A warehouse robot recharges itself by driving its tail over a dock. Two contacts under the tail face the floor, and the dock's sprung shoes slide onto them and press upward.

- Current: 40 A at 48 V for about an hour, several times a day.
- The shoes must slide over the face without catching on anything.
- One insulating plate holds both contacts, each let in flush with its underside, and a ramp on the plate leads the shoes onto them. There is room for 50 x 90 mm each, and the plate is 10 mm thick behind the contact.
- On the back, a 10 mm² cable ends in a lug for an M6 screw; lug and spring washer are 3 mm thick together.
- The surface must keep conducting in indoor air and dust.
- 400 are needed a year.

Copper carries the current with ease: 40 A through a 40 x 8 mm section is 0.13 A/mm². The thickness comes from the screws instead. The cable lug is screwed straight onto the copper, so the current passes no further joint, and 8 mm gives the M6 more than a diameter of thread. An M6 x 10 screw behind 3 mm of lug and washer reaches 7 mm in and stops 1 mm short of the sliding face.

The piece is a flat plate, 40 x 80 mm with 6 mm corners, laser-cut. Two M5 countersunk screws, 62 mm apart, hold it to the insulating plate with their heads flush, so the shoes pass over them. After countersinking and tapping it is nickel plated, 10 µm thick, because bare copper tarnishes and its contact resistance rises.

CAD program (FreeCAD, mm):

```python
"""Charging contact, drawn upside down: its back lies on z = 0, and the face on which the dock's sprung shoes bear is on top, at z = 8."""

import FreeCAD as App
import Part
from FreeCAD import Vector

CLEAR = {2: 2.6, 3: 3.4, 4: 4.5, 5: 5.5, 6: 6.6, 8: 9, 10: 11, 16: 16.5, 22: 22.5}
SUNK_HEAD = 2.24


def mirrored(points):
    return [*points, *[(-u, v) for u, v in points]]


def grid(us, vs):
    return [(u, v) for u in us for v in vs]


CHARGE_WAY = (110, 692)
CONTACT_SIZE = (40, 80, 8)
LUG_REACH = 12
CONTACT_X, CONTACT_Y = CHARGE_WAY[0], CHARGE_WAY[1] - LUG_REACH
CONTACT_SCREWS = mirrored(grid((CONTACT_X,), (CONTACT_Y - 31, CONTACT_Y + 31)))


def holes(shape, points, d):
    box = shape.BoundBox
    return shape.cut([Part.makeCylinder(d / 2, box.ZLength + 2, Vector(u, v, box.ZMin - 1)) for u, v in points])


def sunk_holes(shape, top, points, m):
    shape = holes(shape, points, CLEAR[m])
    depth = (SUNK_HEAD * m - CLEAR[m]) / 2
    return shape.cut([Part.makeCone(CLEAR[m] / 2, SUNK_HEAD * m / 2, depth, Vector(u, v, top - depth)) for u, v in points])


def shifted(points, u, v):
    return [(a + u, b + v) for a, b in points]


width, length, t = CONTACT_SIZE
contact = Part.makeBox(width, length, t, Vector(-width / 2, -length / 2, 0))
contact = contact.makeFillet(6, [e for e in contact.Edges if e.BoundBox.ZLength > t / 2])
contact = sunk_holes(contact, t, shifted(CONTACT_SCREWS[:2], -CONTACT_X, -CONTACT_Y), 5)
contact = holes(contact, [(0, 0)], 6)

result = contact
Part.show(result)
```
